- Carries turning work in a live lathe centre; 60° centre holes, mouths 4 to 8 mm; 5,000 a year.
- Positions run from the front face of the roller bearing's cone, plus towards the tip.
- Cone: bore 15, corners R0.6, front rib Ø20.5, 0 to −11. Load centre −7.5.
- Thrust bearing: turning washer, bore 15, pressed on, −13 to −15.7; standing washer, bore 16, down to −22.
- Housing bore: 15.5 from −22 to −29.2, then 13.5 to −40.3.
- Needles run directly on it: Ø9, −41.7 to −53.7. Housing free to −55.7.
- Seal: Ø20 lip at +5.3, fitted from the tail; free lip Ø19.6.
- Cap: bore 21, then an open recess Ø30.6 from +7.25 to +8.75. Coolant must be thrown off.
- Nose: at least 30 long beyond the cap, Ø20 at most; Ø12 within 14 of the tip.
- 850 N across and 850 N along at the tip, 2,500 rpm; run-out 0.01.

Needles running on the surface decide the material: 100Cr6, turned from bar, hardened through to 60 HRC and ground. Point, slinger and journal are one piece, so no joint adds run-out. The point is ground last, on the assembled bearings.

The nose is 34 mm long: a 10 mm pin behind the point, then a cone up to 18 mm. At the pin's foot 850 N × 16.2 mm over 98 mm³ gives 140 MPa, safe for this steel.

A 19 mm shoulder pushes on the cone's rib only, and its 0.5 mm fillet clears the cone's corner. The ramp from 19 to 20 mm opens the seal lip gently. A 30 mm slinger runs in the recess with 0.3 mm of gap round it.

Behind the 15.005 mm journal the stem is 14.9 mm, so the rings slide over it freely. It narrows to 13 mm in the 13.5 mm bore, then to the 9 mm track, whose tapered end leads into the needles.

CAD program (CadQuery, mm):

```python
"""Spindle, point up. z = 0 is the tail of the whole live centre; the brief's datum, the cone's front face, is at z = 98.75."""

from math import radians, tan
import cadquery as cq

LENGTH = 142
EDGE = 0.3  # broken edges
CORNER_R = 0.6  # inside corners of hardened pieces
RAMP = tan(radians(30))  # steps and centre hole
LEAD = tan(radians(15))  # lead-in of the journal's press fits
ROLLER_BORE = 15
ROLLER_W = 11.75
CONE_W = 11
NEEDLE_BORE = 9
NEEDLE_W = 12
POINT_SLOPE = tan(radians(60 / 2))  # 60 degree point, for DIN 332 centre holes
TIP_D = 0.2  # a land in place of a dead sharp tip
PIN_D, PIN_L = 10, 8
NOSE_D, NOSE_L, NOSE_R = 18, 34, 1
SLINGER_D, SLINGER_PROUD, SLINGER_CHAMFER = 30, 0.5, 0.5
SLINGER_W = 1.5
COLLAR_D, SHOULDER_D = 20, 19  # seal track, and its face that bears on the bearing's cone
JOURNAL_D, JOURNAL_L = ROLLER_BORE + 0.005, 16  # 15 k5
JOURNAL_R = 0.5  # ground with the journal; clears the cone's corner
STEM_D, WAIST_D, STEM_R = 14.9, 13, 2  # as stiff as will pass through the rings and the housing bore
TRACK_OVER, TRACK_LEAD = 1, 1  # needle track past each end of the cup, and its lead-in
CENTRE_D = 3.5  # centre hole for turning and grinding
CAP_L = 8
THROAT_Z = 69.5
NOSE_Z = LENGTH - NOSE_L
POINT_Z = LENGTH - (PIN_D - TIP_D) / 2 / POINT_SLOPE
PIN_Z = POINT_Z - PIN_L
CONE_Z = PIN_Z - (NOSE_D - PIN_D) / 2 / POINT_SLOPE
FACE_Z = NOSE_Z - SLINGER_PROUD
SLINGER_Z = NOSE_Z - SLINGER_W
CAP_Z = FACE_Z - CAP_L
ROLLER_Z = CAP_Z - ROLLER_W
SHOULDER_Z = ROLLER_Z + CONE_W
NEEDLE_Z = 45
JOURNAL_Z = SHOULDER_Z - JOURNAL_L
WAIST_Z = NEEDLE_Z + NEEDLE_W + TRACK_OVER
TRACK_Z = NEEDLE_Z - TRACK_OVER


def cone_l(large, small, slope=RAMP):
    """Length of a cone between two diameters."""
    return (large - small) / 2 / slope


def rim(*places):
    """Filter for the circular edges at places of (diameter, z)."""
    return lambda e: e.geomType() == "CIRCLE" and any(
        abs(e.radius() - d / 2) < 1e-3 and abs(e.Center().z - z) < 1e-3 for d, z in places
    )


# Outline of (diameter, z), from the tip down
outline = [
    # Stepped nose
    (0, LENGTH),
    (TIP_D, LENGTH),
    (PIN_D, POINT_Z),
    (PIN_D, PIN_Z),
    (NOSE_D, CONE_Z),
    (NOSE_D, NOSE_Z),
    # Slinger
    (SLINGER_D - 2 * SLINGER_CHAMFER, NOSE_Z),
    (SLINGER_D, NOSE_Z - SLINGER_CHAMFER),
    (SLINGER_D, SLINGER_Z + EDGE),
    (SLINGER_D - 2 * EDGE, SLINGER_Z),
    # Shoulder and seal track
    (COLLAR_D, SLINGER_Z),
    (COLLAR_D, SHOULDER_Z + cone_l(COLLAR_D, SHOULDER_D)),
    (SHOULDER_D, SHOULDER_Z),
    # Journal, stem, waist and needle track
    (JOURNAL_D, SHOULDER_Z),
    (JOURNAL_D, JOURNAL_Z),
    (STEM_D, JOURNAL_Z - cone_l(JOURNAL_D, STEM_D, LEAD)),
    (STEM_D, THROAT_Z + cone_l(STEM_D, WAIST_D)),
    (WAIST_D, THROAT_Z),
    (WAIST_D, WAIST_Z + cone_l(WAIST_D, NEEDLE_BORE)),
    (NEEDLE_BORE, WAIST_Z),
    (NEEDLE_BORE, TRACK_Z + TRACK_LEAD),
    (NEEDLE_BORE - 2 * TRACK_LEAD * RAMP, TRACK_Z),
    # Centre hole
    (CENTRE_D, TRACK_Z),
    (0, TRACK_Z + cone_l(CENTRE_D, 0)),
]

result = (
    cq.Workplane("XZ")
    .polyline([(d / 2, z) for d, z in outline])
    .close()
    .revolve(360, (0, 0, 0), (0, 1, 0))
    .edges().filter(rim((PIN_D, PIN_Z), (NOSE_D, NOSE_Z))).fillet(NOSE_R)
    .edges().filter(rim((COLLAR_D, SLINGER_Z))).fillet(CORNER_R)
    .edges().filter(rim((NEEDLE_BORE, WAIST_Z), (WAIST_D, THROAT_Z))).fillet(STEM_R)
    .edges().filter(rim((JOURNAL_D, SHOULDER_Z))).fillet(JOURNAL_R)
)
```
